The cover over a robot's shoulder motor needs a seal to IP54 against waterborne overspray.

Datum: the motor's axis on the milled iron land, x to the rear, y up. The cover's outline is a Ø200 circle joined to a tail with corners at (−40, −55), (30, −139), (140, −139), (152, −105) and (85, 20), rounded 14 mm. Its wall is 5 mm thick, thickened round the screws.

Six M5 screws sit at (72, 60), (−32, 88), (−94, 0), (−60, −72), (51, −132) and (117, −132). The openings to leave free are Ø174 round the axis and a Ø56 cable hole at (92, −83). The closed gap is 0.8 mm.

Fitters lift the cover to reach the motor's plugs. 400 a year.

Flat faces and a gap of 0.8 mm suit a 1 mm nitrile sheet, squeezed by 20 %. It is cut in one piece on a steel-rule die, as a joint in the strip would be the first place to leak.

The outside follows the cover's outline exactly. Round the motor the band is 12 mm wide, which leaves an opening of Ø176, just clear of the casting's Ø174. Round the tail it is 13 mm wide, and the Ø56 cable hole still lies wholly inside the opening.

The screws pass through the band in Ø5.5 holes. On the round part these leave 3.25 mm of rubber on each side. They also hold the gasket in place while the cover is offered up, so it needs no glue and comes off whole at service.

The model, in FreeCAD:

```python
"""Shoulder gasket."""

import math
import FreeCAD as App
import Part
from FreeCAD import Vector

CLEAR = {3: 3.4, 4: 4.5, 5: 5.5, 6: 6.6, 8: 9, 10: 11, 14: 15}
GASKET = 1


def polar(radius, angle):
    return radius * math.cos(math.radians(angle)), radius * math.sin(math.radians(angle))


def pair(span, x=0, y=0):
    return [(x - span / 2, y), (x + span / 2, y)]


CAP_R = 100
CAP_TAIL = [(-40, -55), (30, -139), (140, -139), (152, -105), (85, 20)]  # over the cable window
CAP_GROOVES = (40, 110, 180, 230, 270, 270)  # degrees; the first four place the screws round the motor
CAP_TAPS = [polar(94, a) for a in CAP_GROOVES[:4]] + pair(66, 84, -132)


def polygon(points, radius, inset=0):
    """Face of a counterclockwise polygon with rounded corners, moved inwards by inset."""
    corners = [Vector(x, y, 0) for x, y in points]
    normals = []  # outward, of the side that leaves each corner
    for i, p in enumerate(corners):
        side = corners[(i + 1) % len(corners)] - p
        normals.append(Vector(side.y, -side.x, 0).normalize())
    r = radius - inset
    arcs = []
    for i, p in enumerate(corners):
        before, after = normals[i - 1], normals[i]
        middle = before + after
        centre = p - middle * (radius / (1 + before.dot(after)))
        middle.normalize()
        arcs.append((centre + before * r, centre + middle * r, centre + after * r))
    edges = []
    for i, (start, middle, end) in enumerate(arcs):
        edges.append(Part.Arc(start, middle, end).toShape())
        edges.append(Part.LineSegment(end, arcs[(i + 1) % len(arcs)][0]).toShape())
    return Part.Face(Part.Wire(edges))


def plate(radius, tail, thickness):
    """Round plate with a tail; the seam of the cylinder lies inside the tail."""
    disc = Part.makeCylinder(radius, thickness).rotated(Vector(0, 0, 0), Vector(0, 0, 1), -60)
    return disc.fuse(tail.extrude(Vector(0, 0, thickness))).removeSplitter()


outer = plate(CAP_R, polygon(CAP_TAIL, 14), GASKET)
inner = plate(CAP_R - 12, polygon(CAP_TAIL, 14, 13), GASKET)
holes = [Part.makeCylinder(CLEAR[5] / 2, GASKET + 1, Vector(x, y, -0.5)) for x, y in CAP_TAPS]

result = outer.cut(inner).cut(holes)
Part.show(result)
```
